Four upright M12 eye bolts under a crane's spreader lift a switchgear cell of up to 450 kg, and each needs an anchor inside the cell's top side rail. The rail is a channel of 2 mm sheet with flanges 30 mm wide and 96 mm apart inside; both flanges have a 13 mm hole centred 15 mm from the web's outer face, and the bends have an inner radius of 2 mm. If only two slings pull, an anchor takes 450 × 9.81 / 2 = 2.2 kN straight up, which one thin flange shouldn't bear alone; the anchor goes in from the channel's open side, stays there for life in a dry substation, and 1600 are needed a year.

Both flanges have to share the pull, so this is a post that fills the channel, with an M12 thread in each end. The eye bolt enters from above and a screw from below, and the screw's head draws the lower flange up as well. At 95.8 mm long it is 0.2 mm shorter than the gap, so it slides in sideways and the screws close the rest.

It is turned from 22 mm bright bar, then zinc plated. Centred 15 mm from the web's outer face, it reaches to 4 mm from that face, just where the bend ends, and the 1 mm chamfer keeps its edge off the curve. Strength doesn't decide the diameter: round the thread, 2200 N / 267 mm² is 8 MPa.

The threads are 26 mm deep, over two diameters. Both ends are alike, so it can't be fitted upside down.

The model, in FreeCAD:

```python
"""Lifting socket. Stands between a rail's flanges, so that both take the pull."""

import FreeCAD as App
import Part
from FreeCAD import Vector

T = 2  # body sheet, and its inner bend radius
COARSE = {4: 0.7, 5: 0.8, 6: 1, 8: 1.25, 10: 1.5, 12: 1.75, 16: 2}
CORE_HOLE = {4: 3.3, 5: 4.2, 6: 5, 8: 6.8, 10: 8.5, 12: 10.2, 16: 14}
DRILL_POINT = 0.3  # of a drill's diameter
RAIL_H = 100
LIFT_D = 22
LIFT_L = RAIL_H - 2 * T - 0.2
LIFT_THREAD = 26


def blind_threads(shape, d, depth, points, out=Vector(0, 0, 1)):
    """Tapped holes, with the core holes that run on beyond them."""
    r, end = CORE_HOLE[d] / 2, depth + 2 * COARSE[d]
    into = out * -1
    for point in points:
        thread = Part.makeCylinder(d / 2, depth, point, into)
        core = Part.makeCylinder(r, end, point, into)
        tip = Part.makeCone(r, 0, DRILL_POINT * CORE_HOLE[d], point + into * end, into)
        shape = shape.cut(thread.multiFuse([core, tip]))
    return shape


socket = Part.makeCylinder(LIFT_D / 2, LIFT_L)
socket = socket.makeChamfer(1, [e for e in socket.Edges if isinstance(e.Curve, Part.Circle)])
socket = blind_threads(socket, 12, LIFT_THREAD, [Vector(0, 0, 0)], Vector(0, 0, -1))
socket = blind_threads(socket, 12, LIFT_THREAD, [Vector(0, 0, LIFT_L)])

result = socket.removeSplitter()
Part.show(result)
```
